A 67 mg ion-wind flying robot needs one part that is both its structure and the earthed electrode of its four thrusters. Twenty are needed a year.

Datum: centre of the craft, top face.
- Thruster centres at (±6.1, ±6.1) mm. Air must pass down through 6 x 6 mm at each, with little drag.
- Each thruster has six insulating posts, 0.36 mm across, glued in at x offsets of -1.5, 0 and 1.5 and y offsets of ±3.5. The user may turn any thruster's posts by 90 degrees.
- Eleven live tips, 0.5 mm apart, hang 0.5 mm above the top face along each pair of posts, centred between them.
- A 29 mg sensor board sits at the centre on a drop of epoxy 1.3 mm across. Beside it, at (-0.8, -0.8), an earth wire ends in silver epoxy 0.9 mm across.
- Thrust is 0.23 mN a thruster. A flat fall from 47 mm must not bend it.
- At most 14 mg, within 25 x 25 mm.

The part must be flat, open and very light, so I cut it from one foil. At equal weight aluminium is about 2.8 times as stiff as titanium, and 7075-T6 is strong enough to take a fall. At 0.04 mm thick it weighs about 12.5 mg.

A short-pulse micro-laser cuts it, since a melting beam would destroy the mesh. Inside corners take the beam's radius, 0.045 mm. The mesh has 12 x 12 cells at 0.5 mm, so a crossing lies under every tip. Its bars are 0.03 mm wide, which leaves 88% open.

Twelve rings with 0.40 mm bores surround each mesh, three a side, so the posts fit either way with 0.04 mm for glue. Strips 1 mm wide and ties of 0.25 mm join the four grids. A cross of 0.25 mm bars carries a 2.5 mm square pad, which holds both the board's epoxy and the earth drop. After cutting, 0.1 micron of sputtered chromium keeps the silver epoxy off bare aluminium.

The part in FreeCAD (millimetres):

```python
"""Frame. The earthed electrode and the whole structure. Each grid has rings on all four sides, so that its blades, the rows of live tips, can stand either way.
z = 0 is the underside; the datum, the top face, is at z = 0.04."""

import math

import FreeCAD as App
import Part
from FreeCAD import Vector

FRAME_T = 0.04
BEAM_R = 0.045  # inside corners take the radius of the laser's beam
GRID = 6.0
CELLS = 12
MESH_PITCH = GRID / CELLS
MESH_BAR = 0.03  # narrow, since the wind drags on it; its width
CELL = MESH_PITCH - MESH_BAR
THRUSTER_PITCH = 12.2
BLADES = 3
BLADE_PITCH = 1.5
PIN_SPAN = 7.0  # between the two posts that carry a blade, and between opposite rows of rings
POST_D = 0.36
BAR = 0.25  # borders of the grids, ties and cross
STRIP = 1.0
RING_D = 1.0
GLUE_PLAY = 0.04  # epoxy fills it
RING_BORE = POST_D + GLUE_PLAY
CENTRE_PAD = 2.5
CROSS = 19.8  # between the eyes at its ends
EYE_D = 0.36
EYE_BORE = 0.2
THRUSTERS = [Vector(side * THRUSTER_PITCH / 2, end * THRUSTER_PITCH / 2, 0) for side in (-1, 1) for end in (-1, 1)]


def plate(length, width, x=0, y=0):
    """A plate of the frame's thickness, centred on x, y."""
    return Part.makeBox(length, width, FRAME_T, Vector(x - length / 2, y - width / 2, 0))


def polar(shape):
    """Four copies, a quarter turn apart about the origin."""
    return [shape.rotated(Vector(0, 0, 0), Vector(0, 0, 1), angle) for angle in (0, 90, 180, 270)]


def circle(diameter, x, y):
    return Part.Wire([Part.Circle(Vector(x, y, 0), Vector(0, 0, 1), diameter / 2).toShape()])


def inside_corners(solid):
    """The upright edges at which the metal turns inward."""
    ring_end = (THRUSTER_PITCH + PIN_SPAN + RING_D) / 2
    square_corners = (CENTRE_PAD / 2, (THRUSTER_PITCH + GRID) / 2 + BAR)
    corners = []
    for edge in solid.Edges:
        if edge.BoundBox.ZLength < FRAME_T / 2:
            continue
        centre = edge.CenterOfMass
        low, high = sorted((abs(centre.x), abs(centre.y)))
        outward = high > ring_end - 1e-3 or any(
            abs(low - c) < 1e-3 and abs(high - c) < 1e-3 for c in square_corners
        )
        if not outward:
            corners.append(edge)
    return corners


# The seams of the round parts lie within the metal
collector = [plate(GRID + 2 * BAR, GRID + 2 * BAR)]
collector += polar(plate(RING_D, RING_D, -PIN_SPAN / 2))
for y in (-BLADE_PITCH, BLADE_PITCH):
    collector += polar(Part.makeCylinder(RING_D / 2, FRAME_T, Vector(-PIN_SPAN / 2, y, 0)))

parts = [shape.translated(place) for place in THRUSTERS for shape in collector]
# A strip and two ties across each bay
parts += polar(plate(STRIP, THRUSTER_PITCH - GRID, THRUSTER_PITCH / 2))
for side in (-1, 1):
    parts += polar(plate(BAR, THRUSTER_PITCH - GRID, THRUSTER_PITCH / 2 + side * (GRID + BAR) / 2))
# The cross that carries the board
parts.append(plate(CROSS, BAR))
parts.append(plate(BAR, CROSS))
parts.append(plate(CENTRE_PAD, CENTRE_PAD))
parts += polar(Part.makeCylinder(EYE_D / 2, FRAME_T, Vector(-CROSS / 2, 0, 0)))

frame = parts[0].multiFuse(parts[1:]).removeSplitter().Solids[0]
frame = frame.makeFillet(BEAM_R, inside_corners(frame))
underside = [face for face in frame.Faces if face.CenterOfMass.z < 1e-4][0]

# Eyes, ring bores and meshes
holes = polar(circle(EYE_BORE, CROSS / 2, 0))

bores = []
for i in range(BLADES):
    bores += polar(circle(RING_BORE, PIN_SPAN / 2, (i - (BLADES - 1) / 2) * BLADE_PITCH))

half = CELL / 2
straight = half - BEAM_R
middle = straight + BEAM_R * math.cos(math.radians(45))
cell_side = Part.LineSegment(Vector(half, -straight, 0), Vector(half, straight, 0)).toShape()
cell_corner = Part.Arc(
    Vector(half, straight, 0), Vector(middle, middle, 0), Vector(straight, half, 0)
).toShape()
cell = Part.Wire([edge for pair in zip(polar(cell_side), polar(cell_corner)) for edge in pair])
steps = [(i - (CELLS - 1) / 2) * MESH_PITCH for i in range(CELLS)]
mesh = [cell.translated(Vector(x, y, 0)) for x in steps for y in steps]

for place in THRUSTERS:
    holes += [wire.translated(place) for wire in bores + mesh]

plan = Part.makeFace(underside.Wires + holes, "Part::FaceMakerBullseye")
result = plan.extrude(Vector(0, 0, FRAME_T))
Part.show(result)
```
